One base carries the powered slides of a plate dispenser, about 2.5 kg, on four posts with M4 screws at (−100,−41), (−100,21), (128,−42) and (128,20), in mm from a datum on its top face, x right, y forward. On top go a 200 mm rail along x (eight M3, 25 mm pitch, centred on (−46.25,0)), a 60 mm rail along y (three, centred on (92,−12)), sensors (M3 at (−130,24.5), (−115,24.5), (67.5,−24.5), (67.5,−9.5)), 4 mm pins at (−147.2,10), (54.7,10), (82,−41.7), (82,17.7), (−148,−11), and a bracket (M3 at (10,−67), (34,−67)). A motor with 22 mm boss and M3 screws on a 31 mm square hangs below (−140,−26), its pulley's set screw level with the top face and turned to −y; the idler's M3 screw at (50,−26) shifts 1 mm either way, and a 35 mm square motor with 5 mm corner radii hangs past (126,−12), moving ±5 mm in y. Yearly need: 300.

The slides take their alignment from this piece, so I make it one flat plate, milled from aluminium 6061-T6, with every hole placed from the same datum.

Thickness is 6 mm. Even the whole weight, 25 N, in the middle of the 228 mm between posts bends a 78 mm wide plate only 0.06 mm, and M3 threads get two diameters of depth.

The outline is a 300 × 78 mm rectangle with two changes. A 40 mm wide tab runs back to carry the bracket. A notch between the right-hand posts lets the hanging motor pass with 1.5 mm to spare at both ends of its movement.

The belt motor's boss passes a 22.5 mm hole, and its screw heads sit in 2 mm counterbores. A 2 mm deep channel runs back from that hole so that a key reaches the set screw. The idler's hole is 5.5 mm, which gives its M3 screw 1.25 mm each way to tension the belt. The pins are pressed into 3.98 mm holes.

The part in OpenSCAD (millimetres):

```openscad
// Bed. Its origin lies on the top face, under the long rail.

$fn = 96;
eps = 0.01;

CLEAR = [0, 0, 2.4, 3.4, 4.5, 5.5];  // clearance holes, by screw size
DOWEL_SEAT = 3.98;  // press seat for pins of 4
BED_Z = 62;
BED_T = 6;
BED_Y = 152;
PILLARS = [[-100, 111], [-100, 173], [128, 110], [128, 172]];
RAIL_PITCH = 25;
BLOCK_L = 45.4;
X_HOME = -122.5;
X_TRAVEL = 152.5;
Y_TRAVEL = 5;
BELT_Y = 126;
PULLEY_X = -140;
BELT_SPAN = 190;
SLIDE_X = 92;
SLIDE_Y = 140;
SHIFT_SCREW = -70;
SHIFT_MOTOR_Y = 74;
NEMA17 = [for (u = [-1, 1], v = [-1, 1]) [u * 15.5, v * 15.5]];
MOTOR_FOOT = [[-12, 11], [12, 11]];
NEST = [-81, 245];
ARM_PIVOT = [-61, -67];
ARM_TAIL = 37;
OPENER = [NEST.x + ARM_PIVOT.x - 6, NEST.y + ARM_PIVOT.y - ARM_TAIL];

bracket = SLIDE_X + SHIFT_SCREW;

function pair(centre, span) = [for (side = [-1, 1]) [centre.x + side * span / 2, centre.y]];

function rail_holes(length) =
    let (count = floor((length - 10) / RAIL_PITCH) + 1)
    [for (i = [0 : count - 1]) [RAIL_PITCH * (i - (count - 1) / 2), 0]];

// Holes down from the top face, right through unless a depth is given.
module holes(places, d, depth = BED_T + eps) {
    for (p = places)
        translate([p.x, p.y, BED_Z - depth])
            cylinder(d = d, h = depth + eps);
}

// A guide's rail screws, sensor screws and stop pins, where they stand in the product.
module guide_holes(origin, turn, length, middle, sensor, ends) {
    stop = BLOCK_L / 2 + 2;
    translate(origin) rotate(turn) {
        translate([middle, 0]) holes(rail_holes(length), 3);
        holes(pair([sensor, 24.5], 15), 3);
        holes([[ends[0] - stop, 10], [ends[1] + stop, 10]], DOWEL_SEAT);
    }
}

// Outer corners have a radius of 3, inner ones of 6.
module outline() {
    offset(r = 3) offset(delta = -3)
        offset(r = -6) offset(delta = 6)
            polygon([
                [-160, 102], [bracket - 20, 102],
                [bracket - 20, SHIFT_MOTOR_Y], [bracket + 20, SHIFT_MOTOR_Y],
                [bracket + 20, 102], [140, 102],
                [140, 116], [107, 116], [107, 164], [140, 164],
                [140, 180], [-160, 180]
            ]);
}

translate([0, -BED_Y, -BED_Z])
difference() {
    translate([0, 0, BED_Z - BED_T]) linear_extrude(BED_T) outline();

    guide_holes([X_HOME, BED_Y], 0, 200, X_TRAVEL / 2, 0, [0, X_TRAVEL]);
    guide_holes([SLIDE_X, SLIDE_Y], 90, 60, 0, -Y_TRAVEL, [-Y_TRAVEL, Y_TRAVEL]);
    holes([OPENER], DOWEL_SEAT);
    holes(PILLARS, CLEAR[4]);

    holes([[PULLEY_X, BELT_Y]], 22.5);
    // a key's way to the pulley's set screw
    translate([PULLEY_X - 6, 100, BED_Z - 2]) cube([12, BELT_Y - 100, 2 + eps]);
    translate([PULLEY_X, BELT_Y]) {
        holes(NEMA17, CLEAR[3]);
        holes(NEMA17, 6, 2);
    }
    holes([[PULLEY_X + BELT_SPAN, BELT_Y]], CLEAR[5]);  // room to draw the belt tight
    translate([bracket, SHIFT_MOTOR_Y]) holes(MOTOR_FOOT, 3);
}
```
